- A ball nut's housing is screwed up against a machined seat on a moving table. Welded frames vary, so the gap between the two is left at a nominal 1 mm and filled at assembly with this piece.
- Housing top: 90 along the screw, 110 across. Datum is its centre.
- Four M10 screws at ±30 along and ±40 across. Two 8 mm dowels at 0 along and ±40 across; their holes are reamed only after the housing has been lined up.
- Thrust to pass: 4,950 N, both ways, along the screw. The screws clamp with about 25 kN each.
- Oil and dust; it must not rust in place.
- 60 a year, plus other thicknesses to choose from.

The piece has to fill a flat gap evenly and be easy to swap for another thickness. Galvanised sheet does both: it comes in steps, needs no coating afterwards, and the laser cuts the outline and holes in one go. The nominal piece is 1 mm.

It covers the whole 90 x 110 mm face, with 3 mm corners. The clamping force of 100 kN then spreads over about 9,300 mm², or 11 MPa, so the zinc isn't crushed. At a friction of 0.12 the joint holds 12 kN, more than twice the thrust.

All six holes are 11 mm. For the M10 screws that is normal clearance. Round the 8 mm dowels it leaves 1.5 mm, so the shim never steers the housing while it is being lined up, and the reamer doesn't touch it.

The model, in FreeCAD:

```python
"""Nut shim."""

import FreeCAD as App
import Part
from FreeCAD import Vector

BOTH = (-1, 1)
CLEAR = {3: 3.4, 4: 4.5, 5: 5.5, 6: 6.6, 8: 9, 10: 11, 12: 13.5}
SHIM_T = 1
X_NUT_L = 90
X_NUT_HOLES, X_NUT_DOWELS = [(a * 30, b * 40) for a in BOTH for b in BOTH], [(0, s * 40) for s in BOTH]

shim = Part.makeBox(X_NUT_L, 110, SHIM_T, Vector(-X_NUT_L / 2, -110 / 2, 0))
corners = [e for e in shim.Edges if e.BoundBox.ZLength > SHIM_T / 2]
shim = shim.makeFillet(3, corners)

holes = [Part.makeCylinder(CLEAR[10] / 2, SHIM_T, Vector(x, y, 0)) for x, y in X_NUT_HOLES + X_NUT_DOWELS]
shim = shim.cut(holes)

result = shim
Part.show(result)
```
